- Carries motor, position sensor and gear axles in a see-through 3.7 g servo; 200,000 yearly.
- Datum: centre of lower rim, x toward motor, z up, mm. Covers, 20.1 x 8.2, meet it at z 0 and 7.9.
- Motor: Ø6.0, x 6.275, front face z 6.9; nose Ø2.2 and pinion Ø2.4 point up.
- Sensor: Ø5.8, flat 2.6 from axis facing +x, at x -5.95, top z 6.9; Ø1.0 shaft up. It turns with the output gear and needs its lower bearing here.
- Pins Ø0.8: x -1.3, foot z 6.1; x 2.9, foot z 7.2. Their gears start at z 8.0; the one at x -1.3 is Ø7.0.
- Gear C, on the sensor shaft, starts at z 8.95 and brings 30 N down.
- Top cover's inner walls: y ±3.6 and x 9.55, round about the sensor axis; toward the motor, ribs and screw bosses leave them straight only from x 2.4 to 7.3 and to y ±1.35. Bottom cover's rebates, 2.1 long, 0.6 deep: x -6.0 and 3.5, out to y ±3.6.
- Screws: four Ø1.0 on 18.0 x 6.1.
- Board below, 5.9 wide: top z -2.15 at x -1.6, falling 10° toward motor; hold it down on the bottom cover's ledges, at x -1.6 beyond y ±2.6.
- Least walls: 1.0 moulded, 1.5 cast.

Everything hangs on one level, so I make a 1.0 deck with walls below it and mould the part in tinted transparent ABS, light and clear.

- **Motor:** a drafted core cannot hold a press fit. The sleeve is cored small, then milled to Ø5.97 over 3.0 of length, 0.03 under the motor. Its mouth is opened to Ø6.1 for glue.
- **Sensor:** a pocket 1.4 deep with a flat keys the body.
- **Thrust:** a Ø2.1 pedestal rises to z 8.93 under gear C, so the 30 N misses the sensor.
- **Pins:** blind Ø0.81 holes, with a boss under the deeper one. Pads 0.08 high keep the gears off the deck.
- **Covers:** lips 0.5 high locate the top cover, four tongues the bottom one.
- **Board:** two fingers reach down to it. A small pip on each crushes by 0.04, which takes up moulding scatter.
- **Screws:** Ø1.05 holes are drilled, because they leave only about 0.5 of wall, less than the shop can mould.

CAD program (CadQuery, mm):

```python
"""Middle case, built up from its lower rim. The seams' heights and those named _Z count from the servo's underside, 4.9 below that rim."""

import math
import cadquery as cq

LENGTH = 20.1
WIDTH = 8.2
LOW_SEAM, HIGH_SEAM = 4.9, 12.8
WALL = 1.0  # the least wall that fills in the mould; low lips, tongues and rings are thinner, and screw holes and the motor's seat are cut thinner
THIN_WALL = 0.5  # the top cover's, round the gears
DRAFT = 0.5
CORNER_R = 0.3
INSIDE_R = 0.25
BOSS_R = 1.0
SLIP = 0.05  # play on each side of lips and keys
PLAY = 0.1  # room for a moulding's scatter
OUTPUT_X = -5.95
MAIN_CENTRES, SECOND_CENTRES, MOTOR_CENTRES = 4.65, 4.2, 0.15 * (11 + 34) / 2
LONG_PIN_X = OUTPUT_X + MAIN_CENTRES
SHORT_PIN_X = LONG_PIN_X + SECOND_CENTRES
MOTOR_X = SHORT_PIN_X + MOTOR_CENTRES
WHEEL_ROOM = WIDTH - 2 * THIN_WALL
PINION_HOLE = 3.0
LONG_PAD_D, SHORT_PAD_D, THRUST_HIGH = 1.6, 1.2, 0.08
PEDESTAL_D = 2.1  # bears the sensor shaft, and takes the output's thrust through gear C
SLEEVE_LONG, SLEEVE_GRIP, MOTOR_ROOM = 3.5, 3.0, 6.1
POCKET_DEEP, PIN_BOSS_D = 1.4, 2.8
LIP_THICK, LIP_HIGH, LIP_LEAD, LIP_DRAFT = 0.5, 0.5, 0.15, 5
LIP_FROM, LIP_TO, END_LIP_LONG = 2.5, 7.3, 2.4
TONGUE_XS, TONGUE_LONG, TONGUE_THICK = (-6.0, 3.5), 2.0, 0.45
FINGER_X, FINGER_WIDE, FINGER_Y, FINGER_TIP_Y, FINGER_BEVEL = -1.6, 1.2, 1.9, 2.45, 0.8
PIP_Y, PIP_D, PIP_TIP_D, PIP_CRUSH = 2.75, 0.3, 0.1, 0.04  # a pip on each finger is crushed on the board
SCREW_GRID = (18.0, 6.1)  # leaves 0.5 of wall beside each drilled hole
SCREW_CLEAR = 1.05
B_FACE = 0.8
WHEEL_GAP = 0.15  # between wheels that overlap
FILM = 0.02
BORE_PLAY = 0.02
B_Z = HIGH_SEAM + THRUST_HIGH + FILM
C_Z = B_Z + B_FACE + WHEEL_GAP
PIN_SOCKET = 0.81  # the pins lie captive between deck and cover
LONG_PIN_Z = 11.0
SHORT_PIN_Z = 12.1
MOTOR_D = 6.0
MOTOR_GRIP = 0.03
MOTOR_Z = HIGH_SEAM - WALL
POT_D = 5.8
POT_FLAT = 2.6
POT_SHAFT_D = 1.0
BOARD_THICK = 0.6
BOARD_X, BOARD_Z, BOARD_SLOPE = -2.5, 2.3, 10
INNER_Y = WIDTH / 2 - WALL


def flatted(d, flat):
    """A circle with a flat that far from its centre, toward +x."""
    return cq.Sketch().circle(d / 2).push([(flat + d / 2, 0)]).rect(d, d, mode="s").reset()


def lower_room(inset=0.0):
    """The inside of the case, drawn in by inset: between two screw bosses at the output's end, and round at the motor's, with ribs that carry the fingers."""
    end, side, boss_r = LENGTH / 2 - WALL - inset, INNER_Y - inset, BOSS_R + inset
    boss_x, boss_y = -SCREW_GRID[0] / 2, SCREW_GRID[1] / 2
    wall_y = boss_y - math.sqrt(boss_r**2 - (end + boss_x) ** 2)
    wall_x = boss_x + math.sqrt(boss_r**2 - (side - boss_y) ** 2)
    mid = boss_r * math.sqrt(0.5)
    outline = (
        cq.Workplane("XY")
        .moveTo(-end, -wall_y)
        .threePointArc((boss_x + mid, -boss_y + mid), (wall_x, -side))
        .lineTo(end - side, -side)
        .threePointArc((end, 0), (end - side, side))
        .lineTo(wall_x, side)
        .threePointArc((boss_x + mid, boss_y - mid), (-end, wall_y))
        .close()
    )
    return (
        cq.Sketch()
        .face(outline.val())
        .vertices(cq.selectors.BoxSelector((-LENGTH, -WIDTH, -1), (0, WIDTH, 1)))
        .fillet(INSIDE_R - inset)
        .reset()
        .push([(FINGER_X, -INNER_Y), (FINGER_X, INNER_Y)])
        .rect(FINGER_WIDE + 2 * inset, 2 * (INNER_Y - FINGER_Y + inset), mode="s")
        .reset()
    )


def board_plane(above=0.0, origin_z=0.0):
    """The plane so far above the board's underside, for a piece whose origin lies at origin_z."""
    underside = cq.Location((BOARD_X, 0, BOARD_Z - origin_z), (0, BOARD_SLOPE, 0))
    return cq.Plane(underside * cq.Location((0, 0, above)))


def middle_case_moulding():
    deck = HIGH_SEAM - LOW_SEAM
    ceiling, end, side = deck - WALL, LENGTH / 2 - WALL / 2, WIDTH / 2 - WALL / 2
    lip_r = WHEEL_ROOM / 2 - SLIP
    case = (
        cq.Workplane("XY")
        .placeSketch(cq.Sketch().rect(LENGTH, WIDTH).vertices().fillet(CORNER_R).reset())
        .extrude(deck, taper=DRAFT)
    )

    # room under the deck, with ribs that carry the fingers
    inset = ceiling * math.tan(math.radians(DRAFT))
    room = (
        cq.Workplane("XY")
        .placeSketch(lower_room(), lower_room(inset).moved(cq.Location((0, 0, ceiling))))
        .loft(ruled=True)
    )
    case = case.cut(room)

    # motor sleeve
    nose = MOTOR_X - MOTOR_D / 2 - WALL
    flat = (MOTOR_D / 2 + WALL) * math.tan(math.radians(22.5))
    sleeve = (
        cq.Workplane("XY", origin=(0, 0, ceiling))
        .polyline([(nose, -flat), (nose + side - flat, -side), (end, -side), (end, side), (nose + side - flat, side), (nose, flat)])
        .close()
        .extrude(-SLEEVE_LONG, taper=DRAFT)
    )
    pinion_hole = cq.Workplane("XY", origin=(MOTOR_X, 0, 0)).circle(PINION_HOLE / 2).extrude(2 * deck)
    case = case.union(sleeve).cut(pinion_hole)

    # potentiometer pocket, whose wall joins the fingers' ribs, and the boss of the long pin
    pocket_long = end + FINGER_X - FINGER_WIDE / 2
    pocket = (
        cq.Workplane("XY", origin=(0, 0, ceiling))
        .center(-end + pocket_long / 2, 0)
        .rect(pocket_long, 2 * side)
        .extrude(-POCKET_DEEP)
        .union(cq.Workplane("XY", origin=(LONG_PIN_X, 0, ceiling)).circle(PIN_BOSS_D / 2).extrude(-POCKET_DEEP))
        .cut(
            cq.Workplane("XY", origin=(OUTPUT_X, 0, ceiling))
            .placeSketch(flatted(POT_D + PLAY, POT_FLAT + SLIP))
            .extrude(-POCKET_DEEP)
        )
    )
    case = case.union(pocket)

    # pedestal under gear C, whose bore is the output's lower bearing
    pedestal = cq.Workplane("XY", origin=(OUTPUT_X, 0, deck)).circle(PEDESTAL_D / 2).extrude(C_Z - FILM - HIGH_SEAM)
    bore = cq.Workplane("XY", origin=(OUTPUT_X, 0, 0)).circle((POT_SHAFT_D + BORE_PLAY) / 2).extrude(2 * deck)
    lead = cq.Solid.makeCone(POT_SHAFT_D / 2 + LIP_LEAD, POT_SHAFT_D / 2, LIP_LEAD, cq.Vector(OUTPUT_X, 0, ceiling))
    case = case.union(pedestal).cut(bore).cut(lead)

    # thrust pads and seats of the gear pins
    for x, pad_d, foot in ((LONG_PIN_X, LONG_PAD_D, LONG_PIN_Z), (SHORT_PIN_X, SHORT_PAD_D, SHORT_PIN_Z)):
        top = cq.Workplane("XY", origin=(x, 0, deck + THRUST_HIGH))
        case = (
            case.union(top.circle(pad_d / 2).extrude(-THRUST_HIGH))
            .cut(
                cq.Workplane("XY", origin=(x, 0, deck + THRUST_HIGH))
                .circle(PIN_SOCKET / 2)
                .extrude(-(HIGH_SEAM + THRUST_HIGH - foot))
            )
            .cut(cq.Solid.makeCone(PIN_SOCKET / 2, PIN_SOCKET / 2 + SLIP, THRUST_HIGH, cq.Vector(x, 0, deck)))
        )

    # lips that locate the top cover: a half ring about the output, and one along each wall at the motor's end
    lean = LIP_HIGH * math.tan(math.radians(LIP_DRAFT))
    half_ring = (
        cq.Workplane("YZ", origin=(OUTPUT_X, 0, 0))
        .polyline([
            (lip_r - LIP_THICK, deck),
            (lip_r, deck),
            (lip_r - lean, deck + LIP_HIGH),
            (lip_r - LIP_THICK + lean, deck + LIP_HIGH),
        ])
        .close()
        .revolve(180, (0, 0, 0), (0, 1, 0))
    )
    side_lips = (
        cq.Workplane("XY", origin=(0, 0, deck))
        .pushPoints([((LIP_FROM + LIP_TO) / 2, way * (lip_r - LIP_THICK / 2)) for way in (-1, 1)])
        .rect(LIP_TO - LIP_FROM, LIP_THICK)
        .extrude(LIP_HIGH, taper=LIP_DRAFT)
    )
    end_lip = (
        cq.Workplane("XY", origin=(LENGTH / 2 - THIN_WALL - SLIP - LIP_THICK / 2, 0, deck))
        .rect(LIP_THICK, END_LIP_LONG)
        .extrude(LIP_HIGH, taper=LIP_DRAFT)
    )
    case = case.union(half_ring).union(side_lips).union(end_lip)

    # tongues that locate the bottom cover
    tongues = (
        cq.Workplane("XY")
        .pushPoints([(x, way * (INNER_Y + TONGUE_THICK / 2)) for x in TONGUE_XS for way in (-1, 1)])
        .rect(TONGUE_LONG, TONGUE_THICK)
        .extrude(-LIP_HIGH, taper=LIP_DRAFT)
    )
    case = case.union(tongues)

    # fingers that pinch the board on its ledges, bevelled to clear its parts
    tip_plane = board_plane(BOARD_THICK + PLAY, LOW_SEAM)
    tip = tip_plane.toWorldCoords((FINGER_X - BOARD_X, 0, 0)).z
    bevel = (
        cq.Workplane("YZ", origin=(FINGER_X, 0, 0))
        .polyline([
            (-FINGER_TIP_Y, tip - 2 * PLAY),
            (FINGER_TIP_Y, tip - 2 * PLAY),
            (FINGER_Y, tip + FINGER_BEVEL),
            (-FINGER_Y, tip + FINGER_BEVEL),
        ])
        .close()
        .extrude(FINGER_WIDE, both=True)
    )
    fingers = (
        cq.Workplane("XY")
        .pushPoints([(FINGER_X, way * (FINGER_Y + INNER_Y - SLIP) / 2) for way in (-1, 1)])
        .rect(FINGER_WIDE, INNER_Y - SLIP - FINGER_Y)
        .extrude(-LOW_SEAM, taper=DRAFT)
        .intersect(cq.Workplane(tip_plane).box(LENGTH, 2 * WIDTH, LOW_SEAM, centered=(True, True, False)))
        .cut(bevel)
    )
    pip_high = PLAY + PIP_CRUSH
    pip = cq.Solid.makeCone(PIP_TIP_D / 2, PIP_D / 2, pip_high, cq.Vector(0, 0, -pip_high))
    pips = (
        cq.Workplane(tip_plane)
        .pushPoints([(FINGER_X - BOARD_X - PLAY, way * PIP_Y) for way in (-1, 1)])
        .eachpoint(lambda loc: pip.moved(loc), True)
    )
    return case.union(fingers).union(pips)


moulding, motor_face = middle_case_moulding(), MOTOR_Z - LOW_SEAM

# the motor's press seat and the screw holes, cut in one set-up
result = (
    moulding.cut(cq.Workplane("XY", origin=(MOTOR_X, 0, 0)).circle(MOTOR_ROOM / 2).extrude(motor_face - SLEEVE_GRIP))
    .cut(cq.Workplane("XY", origin=(MOTOR_X, 0, 0)).circle((MOTOR_D - MOTOR_GRIP) / 2).extrude(motor_face))
    .cut(cq.Workplane("XY").rarray(*SCREW_GRID, 2, 2).circle(SCREW_CLEAR / 2).extrude(LENGTH, both=True))
)
```
